Behind a 1.5 mm steel door sits a catch that turns on a shoulder screw. The bare sheet is too thin to guide it, so design what backs the door there.

Datum: the screw's axis, seen from the front. Its shoulder is 8 mm in diameter and 8 mm long, and passes through the door, your part and two 1.6 mm washers before it meets the catch. A 5 mm pin on the catch starts 29 mm left and 8 mm below, and swings 25° clockwise; your part must stop it at both ends. The return spring, of 1.6 mm wire, needs an anchor 24 mm left and 13 mm below. A nameplate rivet lies 49 mm left and 21.5 mm above; keep off it. A pull on the locked door puts 200 N on the catch, 18 mm right of the axis and 17 mm above it. The door is painted afterwards. Quantity 3,000 a year.

The shoulder fixes the thickness. Of its 8 mm, the washers take 3.2 and the door 1.5, leaving 3.3 mm. A 3 mm plate leaves 0.3 mm of play. Paint takes part of that, so the faces under the screw's head and the washers are masked too.

The 200 N pull acts √(18² + 17²) = 25 mm off the axis and tries to tilt the screw by 200 × 25 = 5 N·m. Door and plate together guide 4.5 mm of shoulder, three times what the sheet offers alone.

I use DC01, which welds readily to the door, laser cut to 63 × 44 mm. That takes in the screw's 8.2 mm hole, the spring's 2.2 mm hole and a curved slot for the stop pin. The slot is 5.4 mm wide, on a 30 mm radius, and its ends are the catch's stops. About 6 mm of metal remains outside it, and the plate's edge stays 10 mm short of the nameplate rivet's centre. The screw's hole must be masked, as paint would take up its 0.2 mm of clearance.

The model, in build123d:

```python
"""Catch plate. Backs the door where the catch pulls on it."""

from build123d import *

PLATE = 3  # thickness
PLAY = 0.2
WIRE_HOLE = 2.2
DOWEL_D = 5
CATCH_SWING = 25
CATCH_STOP = (-29, -8)
CATCH_TIP = (0, -13)
CATCH_D = 8
HAIRPIN_W = 24


def turned(point, angle):
    return Vector(point).rotate(Axis.Z, angle)


def patch(x0, x1, y0, y1, radius=0, mode=Mode.ADD):
    """A rectangle between its edges."""
    with Locations(((x0 + x1) / 2, (y0 + y1) / 2)):
        if radius:
            RectangleRounded(x1 - x0, y1 - y0, radius, mode=mode)
        else:
            Rectangle(x1 - x0, y1 - y0, mode=mode)


def discs(points, d, mode=Mode.SUBTRACT):
    with Locations(*points):
        Circle(d / 2, mode=mode)


def swing_slot(centre, pin, angle, width, mode=Mode.SUBTRACT):
    """The track of a pin that swings about a centre."""
    SlotArc(Edge.make_three_point_arc(*[Vector(centre) + turned(pin, angle * n / 2) for n in range(3)]), width, mode=mode)


with BuildPart() as part:
    with BuildSketch():
        patch(-39, 24, -22, 22, 3)
        discs([(0, 0)], CATCH_D + PLAY)
        discs([Vector(CATCH_TIP) - Vector(HAIRPIN_W, 0)], WIRE_HOLE)
        swing_slot((0, 0), CATCH_STOP, -CATCH_SWING, DOWEL_D + 2 * PLAY)
    extrude(amount=PLATE)

result = part.part
```
